Job: carry a table, 124 wide and 125 long, from guide blocks hidden under a fixed cover strip. Datum: the blocks' top face, on the axis's middle; x across, y along, z up.

- Blocks: M5 at x = -33 and 5, y = ±16.5 and ±46.5.
- Belt clamp, top at z = 0: M3 at x = 27, y = ±4.5.
- Sensor vane, below: M3 at x = 17, y = -52 and -44.
- Bed walls: x = ±41, up to the deck's top at z = 10, which runs outward from there.
- Cover: x = ±51, top at z = 30, side lips down to z = 16.5.
- Table underside: z = 32; M4 holes at x = ±57, y = ±42.5; 5 mm dowels at x = ±57, y = 0.

Table, fixture and load weigh up to 120 N, perhaps all over one side. A 16 mm bumper at z = 8 can strike either end with 1.8 kN. Two a machine, 400 a year.

Between deck and cover lip there is a slot only 6.5 mm high, so the carriage leaves the bed through 4.5 mm wings with 1 mm free above and below. Outside the cover, 10 mm legs rise to the table, 1 mm clear of the strip and 2 mm above its top.

With 120 N over one leg, the wing bends at the body's edge, 17 mm in: 120 x 17 / (125 x 4.5² / 6) = 4.8 MPa. It can be that thin because it runs the whole 125 mm.

The body between the bed walls is 80 x 15.5 mm, which sinks the M5 heads and gives the bumper a nearly full-height face. I mill it from 6061-T6 plate in one piece, so block face and table seats stay true to each other. The dowel holes are reamed with the screw holes. Spare M3 threads sit in the legs' sides.

CAD program (CadQuery, mm):

```python
"""Y carriage. Its wings pass out between deck and cover, and its legs stand up beside the cover."""

import math
import cadquery as cq

PITCH = {3: 0.5, 4: 0.7, 5: 0.8, 6: 1.0}
CORE = {3: 2.5, 4: 3.3, 5: 4.2, 6: 5.0}
CLEAR = {3: 3.4, 4: 4.5, 5: 5.5, 6: 6.6}
BORE = {3: (6.5, 3.5), 4: (8, 4.5), 5: (10, 5.5)}
DOWEL_PRESS = 4.98
BED_Z = 94
BED_MOUTH = 41
Y_RAIL_X = -14
Y_BLOCK_Y = 31.5
Y_BELT_X = 26
Y_FLAG_Y = -48
TABLE_W = 124
TABLE_L = 125
TABLE_T = 10
TABLE_Z = 160
LEG_T, LEG_SCREW_Y, WING_Z = 10, 42.5, (129, 133.5)
LEG_THREAD = (23.5, 134.5)  # spare threads in the legs' sides
CLAMP_SCREW = (4.5, 1)
RAIL_15 = dict(top=24, along=30, across=38)
FLAG_REACH = 9
FLAG_SCREW = 4
LEFT, RIGHT = -1, 1
HANDS = (LEFT, RIGHT)


def both(value):
    return (-value, value)


def grid(us, vs):
    return [(u, v) for u in us for v in vs]


def tap(part, plane, points, size, depth):
    """A blind thread, with its core hole three pitches deeper. The depth's sign is its way along the plane's normal."""
    core_depth = depth + math.copysign(3 * PITCH[size], depth)
    return (
        part.copyWorkplane(plane)
        .pushPoints(points).circle(size / 2).cutBlind(depth)
        .pushPoints(points).circle(CORE[size] / 2).cutBlind(core_depth)
    )


def counterbore(part, plane, points, size):
    return part.copyWorkplane(plane).pushPoints(points).cboreHole(CLEAR[size], *BORE[size])


def mirrored(half):
    """The corners of a symmetric outline, from those on one side."""
    return half + [(-x, y) for x, y in half[::-1]]


def block_holes(rail):
    return grid(both(rail["along"] / 2), both(rail["across"] / 2))


Y_CARRIAGE_Z = BED_Z + RAIL_15["top"]
Y_BLOCK_HOLES = [(Y_RAIL_X + v, y + u) for y in both(Y_BLOCK_Y) for u, v in block_holes(RAIL_15)]
CLAMP_HOLES = grid(both(CLAMP_SCREW[0]), [CLAMP_SCREW[1]])
Y_CLAMP_HOLES = [(Y_BELT_X + v, u) for u, v in CLAMP_HOLES]
LEG_HOLES = grid(both((TABLE_W - LEG_T) / 2), both(LEG_SCREW_Y))
LEG_DOWELS = grid(both((TABLE_W - LEG_T) / 2), [0])
FLAG_HOLES = grid(both(FLAG_SCREW), [FLAG_REACH])
Y_BODY_T = WING_Z[1] - Y_CARRIAGE_Z
LEG_TOP = TABLE_Z - TABLE_T

half, body, top = TABLE_W / 2, BED_MOUTH - 1, LEG_TOP - Y_CARRIAGE_Z
wing = WING_Z[0] - Y_CARRIAGE_Z
section = mirrored([(body, 0), (body, wing), (half, wing), (half, top), (half - LEG_T, top), (half - LEG_T, Y_BODY_T)])
carriage = cq.Workplane("XZ").polyline(section).close().extrude(TABLE_L / 2, both=True)

underside = cq.Workplane("XY")
deck = cq.Workplane("XY", origin=(0, 0, Y_BODY_T))
leg_tops = cq.Workplane("XY", origin=(0, 0, top))

carriage = counterbore(carriage, deck, Y_BLOCK_HOLES, 5)
carriage = counterbore(carriage, deck, Y_CLAMP_HOLES, 3)
carriage = tap(carriage, underside, [(Y_BELT_X - v, Y_FLAG_Y + u) for u, v in FLAG_HOLES], 3, 7)
carriage = tap(carriage, leg_tops, LEG_HOLES, 4, -9)
carriage = carriage.copyWorkplane(leg_tops).pushPoints(LEG_DOWELS).hole(DOWEL_PRESS)
for hand in HANDS:
    side = cq.Workplane("YZ", origin=(hand * half, 0, 0))
    carriage = tap(carriage, side, grid(both(LEG_THREAD[0]), [LEG_THREAD[1] - Y_CARRIAGE_Z]), 3, -hand * 5)

result = carriage
```
